One side of a robot's wrist turns in the forearm's cheek on a ball bearing, and a small shaft with a bevel pinion enters through its middle. I need the piece that carries both bearings and closes the gear room.

Datum: its seat on the wrist, on the shaft's axis; plus is outward.
- Wrist: bore 38 mm, four M3 threads on a 45 mm circle. Shims of up to 1 mm go under the seat to set the bevels.
- Cheek bearing 55 x 72 x 9, inner ring from +1.5 to +10.5; ring 60.7 outside.
- Shaft bearing 15 x 24 x 5, from +4 to +9, slipped in from the wrist's side. It slides in its seat.
- Shaft seal 15 x 21 x 3 beyond it, against grease.
- A belt pulley turns at +11.5. Its face has a recess 28 mm across and 1.3 deep.
- Room for the pinion: 24 mm across. The bevel wheel that it drives reaches in too, up to +2.7; at -5 it comes 16.4 mm out from the axis.

Radial load about 300 N. 300 a year.

Both bearings share one axis, so one turned aluminium piece holds them, nested to save length. Aluminium is enough for 300 N on seats this large.

Outside, a 5 mm pilot centres it in the 38 mm bore. With the thickest shim and both lead-ins taken off, 3 mm still bear. A 60 mm collar, 1.5 thick, touches only the cheek bearing's inner ring. The journal is ground to 55.02 mm for a press fit.

Inside, the bore is 34 mm round the pinion, 0.6 mm clear of its wheel, then 24.01 mm for the shaft bearing, which can slide and stops at a shoulder at +9. From there a 21 mm bore takes the seal. That needs more length than the journal has, so a boss 26 mm across rises to +12.3, into the pulley's recess, with 0.5 mm to its floor.

The M3 heads are sunk 3.5 mm and end 0.5 mm below the journal's face, 1.5 mm clear of the pulley. Between their counterbores and the journal 2 mm of wall remain.

CAD program (OpenSCAD, mm):

```openscad
// Cartridge.

$fn = 180;
eps = 0.01;

CLEAR_3 = 3.4;
SLIP = 0.03;  // a pilot is this much under its bore
SEAT_PLAY = 0.01;  // round the outer ring of a bearing that is pressed on its shaft only

PULLEY_6_RECESS_D = 28;  // for the boss that holds the shaft's seal

BEVEL_SHOULDER_Z = 17;  // the pinion's hub carries a bearing: the shoulder's face from the apex
BEARING_5 = [55, 72, 9];
GEAR_MODULE = 1;
HOLLOW_GEAR_TEETH = 75;
LAY_PINION_TEETH = 13;
LAY_Y = GEAR_MODULE * (HOLLOW_GEAR_TEETH + LAY_PINION_TEETH) / 2;
CARTRIDGE_Y = 57;
BEVEL_ROOM = 38;
CARTRIDGE_CIRCLE = 45;
BEARING_6802 = [15, 24, 5];
SEAL_6_SHAFT = [15, 21, 3];

// The radius of a pilot or journal for a bore d.
function fit(d, under = SLIP) = (d - under) / 2;

PINION_RACE_Y = LAY_Y + BEVEL_SHOULDER_Z;
TWIST_STEP = PINION_RACE_Y + BEARING_6802[2];
CARTRIDGE_R = 30;
CARTRIDGE_COLLAR = 1.5;
CARTRIDGE_SEAT = TWIST_STEP - CARTRIDGE_Y;
JOURNAL_5 = fit(BEARING_5[0], -0.022);  // the journal is ground to m5
SEAT_6802 = fit(BEARING_6802[1], -SEAT_PLAY);
CARTRIDGE_L = CARTRIDGE_COLLAR + BEARING_5[2];
CARTRIDGE_PILOT = 5;  // with the thickest shim, 1 mm, 3 mm of the pilot still bear
CARTRIDGE_BORE_R = 17;
SEAL_BOSS_R = PULLEY_6_RECESS_D / 2 - 1;
SEAL_BOSS_Z = CARTRIDGE_SEAT + SEAL_6_SHAFT[2] + 0.3;  // the seal is pressed in flush with it
SINK_D = 6;
SINK_Z = 7;

// (radius, z) along the outside and along the bore, both with z rising.
outside = [
    [BEVEL_ROOM / 2 - 0.5, -CARTRIDGE_PILOT],
    [fit(BEVEL_ROOM), 0.5 - CARTRIDGE_PILOT],
    [fit(BEVEL_ROOM), 0],
    [CARTRIDGE_R, 0],
    [CARTRIDGE_R, CARTRIDGE_COLLAR],
    [JOURNAL_5, CARTRIDGE_COLLAR],
    [JOURNAL_5, CARTRIDGE_L - 0.5],
    [BEARING_5[0] / 2 - 0.4, CARTRIDGE_L],
    [SEAL_BOSS_R, CARTRIDGE_L],
    [SEAL_BOSS_R, SEAL_BOSS_Z]
];
inside = [
    [CARTRIDGE_BORE_R, -CARTRIDGE_PILOT],
    [CARTRIDGE_BORE_R, 3.5],
    [SEAT_6802 + 0.4, 3.5],
    [SEAT_6802, 3.9],
    [SEAT_6802, CARTRIDGE_SEAT],
    [SEAL_6_SHAFT[1] / 2, CARTRIDGE_SEAT],
    [SEAL_6_SHAFT[1] / 2, SEAL_BOSS_Z - 0.3],
    [SEAL_6_SHAFT[1] / 2 + 0.3, SEAL_BOSS_Z]
];

module cartridge_holes() {
    for (a = [45 : 90 : 315])
        rotate([0, 0, a])
            translate([CARTRIDGE_CIRCLE / 2, 0, 0]) {
                translate([0, 0, -eps])
                    cylinder(d = CLEAR_3, h = SINK_Z + 2 * eps);
                translate([0, 0, SINK_Z])
                    cylinder(d = SINK_D, h = CARTRIDGE_L - SINK_Z + eps);
            }
}

module cartridge() {
    difference() {
        rotate_extrude()
            polygon(concat(outside, [for (i = [len(inside) - 1 : -1 : 0]) inside[i]]));
        cartridge_holes();
    }
}

cartridge();
```
